This is the shaft of a refillable pH electrode. Heights are from its tip.

**Outside:** 12 mm, parallel, at least 100 mm free for customers' stands. A handle bored 12.1 to 12.3 mm takes it from 125.5 to 138 mm.

**Inside:** a 7.5 mm glass bulb, centred at 5.2 mm, on a 5.5 mm stem. Two rubber seals fit round the stem, 10.2 mm outside, 5.2 mm inside and 4.5 mm long when free. The lower one ends at 17 mm, the upper starts at 126 mm; squeeze them about 15%, which makes them 5.4 mm long. KCl solution fills the space between, its level visible. A 0.6 mm wire runs through it, 3.8 mm off the axis.

**Filling:** by dropper at 121.3 mm, where a 4.1 mm rubber plug closes the opening.

**Use:** samples 20 mm deep, pH 0 to 14, for minutes, then a rinse; 0 to 60 °C. The bulb must be guarded, with sample flowing freely round it. Aim for 15 N sideways at the tip. 20,000 a year.

Clear polycarbonate shows the KCl level and takes knocks better than glass. It suits short dips in strong alkali, not soaking; at 60 °C the attack is faster, so the rinse must follow at once.

The injection mould splits lengthwise, so the outside stays a parallel 12 mm. Two long cores form the bore and meet 71 mm up, at a waist of 8.4 mm. The wire reaches 4.1 mm from the axis, so it passes with 0.1 mm to spare.

At each seal the bore opens to about 9.75 mm, which squeezes the rubber's 2.5 mm wall to about 2.1 mm. A small step stops each seal at its height.

Four prongs reach 5.2 − 3.75 = 1.45 mm past the bulb. The arches between them let sample through and end at 11.4 mm, just below the squeezed lower seal at 17 − 5.4 = 11.6 mm.

The fill hole is 3.5 mm, so its plug is squeezed 15%.

The 15 N knock is missed: I estimate that one prong yields from about 4 N. Its weakest section lies 9.4 mm up, where the arches begin to round off; bent inward, it has a modulus of about 0.59 mm³, and polycarbonate yields at about 62 MPa at 20 °C, so 62 × 0.59 / 9.4 = 3.9 N. At 60 °C it yields at about 50 MPa, which leaves 3.1 N. Thicker prongs would crowd the bulb, so a ring 4 mm high must join their tips; the arches stay open for 11.4 − 4 = 7.4 mm above it, and the mouth stays open too.

A push on one prong then goes mostly to the two beside it, which stand edgewise to it, with a modulus of about 2.4 mm³: 7.5 × 9.4 / 2.4 = 29 MPa. The ring bends under about 0.25 × 15 × 5.5 = 20.6 N·mm, on about 0.57 mm³: 36 MPa. Both are estimates, so push a machined sample with 15 N at 60 °C before the mould is cut. The mould needs side slides for the arches, since a core can't draw them out past the ring.

The part in CadQuery (millimetres):

```python
"""Outer tube."""

import cadquery as cq

SHAFT_D, SHAFT_L = 12, 138  # electrode 12
SEAL_L, LOW_SEAL, HIGH_SEAL, ARCH_H = 4.5, 12.5, 126, 11.4  # squeezed, a seal is 5.4 long
PRONGS, FILL_Z, FILL_D = 4, 121.3, 3.5


def turned(profile):
    """A half section (r, z) turned about z."""
    return cq.Workplane("XZ").polyline(profile).close().revolve(360, (0, 0), (0, 1))


WAIST = 71  # where the two cores of the tube's mould meet
TUBE_BORE = [(5, 0), (4.84, LOW_SEAL + SEAL_L), (4.7, LOW_SEAL + SEAL_L), (4.2, WAIST), (4.7, HIGH_SEAL), (4.86, HIGH_SEAL), (4.98, SHAFT_L)]

tube = turned([(SHAFT_D / 2, SHAFT_L), (SHAFT_D / 2, 1), (SHAFT_D / 2 - 0.5, 0), *TUBE_BORE])

# arches between the guard prongs
profile = (
    cq.Sketch()
    .push([(0, ARCH_H / 2)])
    .trapezoid(5.8, ARCH_H, 86)
    .reset()
    .vertices(">Y")
    .fillet(2)
)
arch = cq.Workplane("YZ").placeSketch(profile).extrude(SHAFT_D)
for k in range(PRONGS):
    tube = tube.cut(arch.rotate((0, 0, 0), (0, 0, 1), k * 360 / PRONGS - 15))

fill_hole = cq.Workplane("YZ", origin=(SHAFT_D / 2, 0, FILL_Z)).circle(FILL_D / 2).extrude(-3)
tube = tube.cut(fill_hole)

result = tube
```
